This is the floor of a quadcopter's camera pod, close to four turning propellers. 2,000 a year.

Positions are from the frame centre, with -y forward:

- It rests on four 4.8 mm posts at (±6.2, ±17), each with an M3 screw from above.
- Two upright side plates, 2 mm thick, have their inner faces at x = ±10. Each has a slot centred at y = -1.2, 2.7 mm high, with 6.7 mm of straight length and round ends. The deck must locate both plates.
- Blades sweep circles of 38 mm radius about (±39.1, ±45.5) at this height.
- Seven 0.6 mm wires rise past it near (0, 15).
- Radio units are taped underneath: 14 x 11 mm at (0, 6.6) and 12 x 9 mm at (0, -3.8).
- Camera, side plates and tail board weigh about 12 g and see 5.5 g of acceleration.

Blades and wires shape this plate more than its load, which is only 0.012 × 9.81 × 5.5 = 0.65 N. Phenolic laminate is light and does not conduct above live boards. It is routed from 2.5 mm sheet, which fits the 2.7 mm slots with 0.1 mm to spare above and below.

The body is 20 mm wide, so the side plates lie against its edges. A tab 7 mm long goes through each plate and ends flush with its outer face. A router leaves a radius in an inner corner, and that would hold the plate off. Round reliefs of 0.85 mm radius at the tabs' roots let it seat. The tabs' tips are chamfered 0.5 mm to find the slots.

The ends are ears of 3.8 mm radius about the screws. Square corners would come nearer to the blades; the ears clear them by 1.7 mm. Between the ears a notch 4.8 mm wide lets the wires up. The front has the same notch.

CAD program (build123d, mm):

```python
"""Deck."""

from build123d import *

M3_HOLE = 3.2
UPRIGHT_AT = (6.2, 17)
POD_W, SIDE_T, DECK_T = 20, 2, 2.5
TAB_L = 7
TAB_AHEAD = 1.2
TAB_LEAD_IN = 0.5
DECK_NOTCH_Y, RELIEF_R = 12.4, 0.85
CORNERS = [(-1, 1), (-1, -1), (1, -1), (1, 1)]  # rear right, front right, front left, rear left


def four(x, y):
    return [(sx * x, sy * y) for sx, sy in CORNERS]


ear_x, ear_y = UPRIGHT_AT
ear_r = POD_W / 2 - ear_x
with BuildPart() as deck:
    with BuildSketch() as outline:
        Rectangle(POD_W, 2 * ear_y)
        with Locations((0, ear_y), (0, -ear_y)):
            SlotOverall(2 * (ear_y - DECK_NOTCH_Y), 2 * (ear_x - ear_r), rotation=90, mode=Mode.SUBTRACT)
        with Locations(four(*UPRIGHT_AT)):
            Circle(ear_r)
        with Locations((0, -TAB_AHEAD)):
            Rectangle(POD_W + 2 * SIDE_T, TAB_L)
            with Locations(four(POD_W / 2, TAB_L / 2 + RELIEF_R)):
                Circle(RELIEF_R, mode=Mode.SUBTRACT)  # lets the side plate seat
        chamfer(outline.vertices().filter_by(lambda v: abs(v.X) > (POD_W + SIDE_T) / 2), TAB_LEAD_IN)
    extrude(amount=DECK_T)
    with Locations(four(*UPRIGHT_AT)):
        Hole(M3_HOLE / 2)

result = deck.part
```
